A palm-sized classroom drone shows its state by colour lamps on a circuit board, and this cover spreads their light and closes the top of the body. It drops into a recess in the frame whose floor is z = 0. The recess stands 0.15 mm outside a smooth oval with half-widths of 5.7 mm at y 21.6, 10.2 at y 15, 13.2 at y 0.5, 10.4 at y −15 and 5.9 at y −23, and ends at y 24.8 and −26.2; its floor is a ledge that reaches 0.7 mm inside that oval. Four catches, 2.4 mm wide, have their inner faces at x ±13.35 and their undersides at z −2.9, centred at y 3.6 and −3, each beside a 2.7 mm wide window. The cover may rise 11 mm, takes crashes upside down and a 5 g load taped on, and 60,000 are needed a year.

The cover has to pass light, hide the separate lamps and take knocks, so I use opal polycarbonate, injection moulded, with a 1.15 mm wall. A straight rim 0.9 mm high stands on the ledge. Above it the crown rises 4.9 mm as a flat half-ellipse, 5.8 mm over the recess floor, so it has no corner to catch in a crash.

Four hooks, 2.4 mm wide and 0.55 mm thick at the root, reach down through the windows, and their barbs lap 0.4 mm under the catches. They stand at the oval's widest part, where squeezing the long sides helps them in. The hooks are short, so the snap force and the strain at their roots need a test. At 1.1 mm, nearly the wall's thickness, they would be too stiff: a hook 2.95 mm long from rim to catch that springs 0.4 mm would strain its root by 1.5 × 1.1 × 0.4 / 2.95² = 7.6%, polycarbonate stands about 4% once, and I can't count on the squeeze for the rest. So the hooks are thinned from the inside to 0.55 mm, which brings the strain to 3.8%.

The barbs lie just outside the rim. The upper half of the mould can therefore reach down beside the rim and form their catching faces, and no slide is needed.

The part in CadQuery (millimetres):

```python
"""Dome, in the drone's coordinates: the recess floor, z = 0 in the brief, lies here at z = 29."""

import math
import cadquery as cq

HEIGHT = 34.8
DOME = [(0, 24.8), (5.7, 21.6), (10.2, 15), (13.2, 0.5), (10.4, -15), (5.9, -23), (0, -26.2)]
DOME_SEAT, DOME_RIM, DOME_WALL = 29, 29.9, 1.15
HOOK_X, HOOK_Y, HOOK_WIDE, HOOK_CATCH, HOOK_BARB = 13.3, (3.6, -3), 2.4, 26.1, 0.4
HOOK_THICK = 0.55  # at the root, which strains by 3.8% when the barb springs past its catch


def both_sides(half):
    """The right half of a symmetric outline, rear to front, completed by the left."""
    return half + [(-x, y) for x, y in reversed(half) if x]


def egg(z, grow=0.0, scale=1.0):
    """The dome's oval at height z, moved outward by grow, then scaled about its middle."""
    base = cq.Edge.makeSpline([cq.Vector(x, y) for x, y in both_sides(DOME[::-1])], periodic=True)
    spots = [(base.positionAt(k / 32), base.tangentAt(k / 32)) for k in range(32)]
    points = [cq.Vector((p.x + t.y * grow) * scale, (p.y - t.x * grow) * scale, z) for p, t in spots]
    return cq.Wire.assembleEdges([cq.Edge.makeSpline(points, periodic=True, parameters=list(range(33)))])


def egg_prism(z0, z1, grow):
    return cq.Workplane(obj=egg(z0, grow)).toPending().extrude(z1 - z0)


def dome_form(wall):
    """The dome's crown, filled, one wall inside its outside: ovals that shrink as on an ellipse."""
    half, rise, levels = DOME[3][0], HEIGHT - DOME_RIM, []
    for turn in (0, 15, 30, 45, 60, 73, 86):
        c, s = math.cos(math.radians(turn)), math.sin(math.radians(turn))
        lean = math.atan2(s * half, c * rise)
        levels.append(egg(DOME_RIM + rise * s - wall * math.sin(lean), -wall * math.cos(lean) / c, c))
    return cq.Workplane(obj=cq.Solid.makeLoft([levels[0], *levels[2:]] if wall else levels))


def dome_hooks():
    """Four hooks that catch under the frame."""
    x, z = HOOK_X, HOOK_CATCH - 0.05
    side = [(x - 0.05, DOME_RIM - 0.1), (x - 0.05 - HOOK_THICK, DOME_RIM - 0.1), (x - HOOK_THICK, z - 1), (x - 0.05, z - 1), (x + 0.05 + HOOK_BARB, z - 0.2), (x + 0.05 + HOOK_BARB, z), (x - 0.05, z)]
    front, rear = (
        cq.Workplane("XZ", origin=(0, y + HOOK_WIDE / 2, 0)).polyline(side).close().extrude(HOOK_WIDE)
        for y in HOOK_Y
    )
    return front.union(rear).mirror("YZ", union=True)


dome = dome_form(0).union(egg_prism(DOME_SEAT, DOME_RIM, 0))
dome = dome.cut(dome_form(DOME_WALL).union(egg_prism(DOME_SEAT, DOME_RIM, -DOME_WALL)))
dome = dome.union(dome_hooks())

result = dome
```
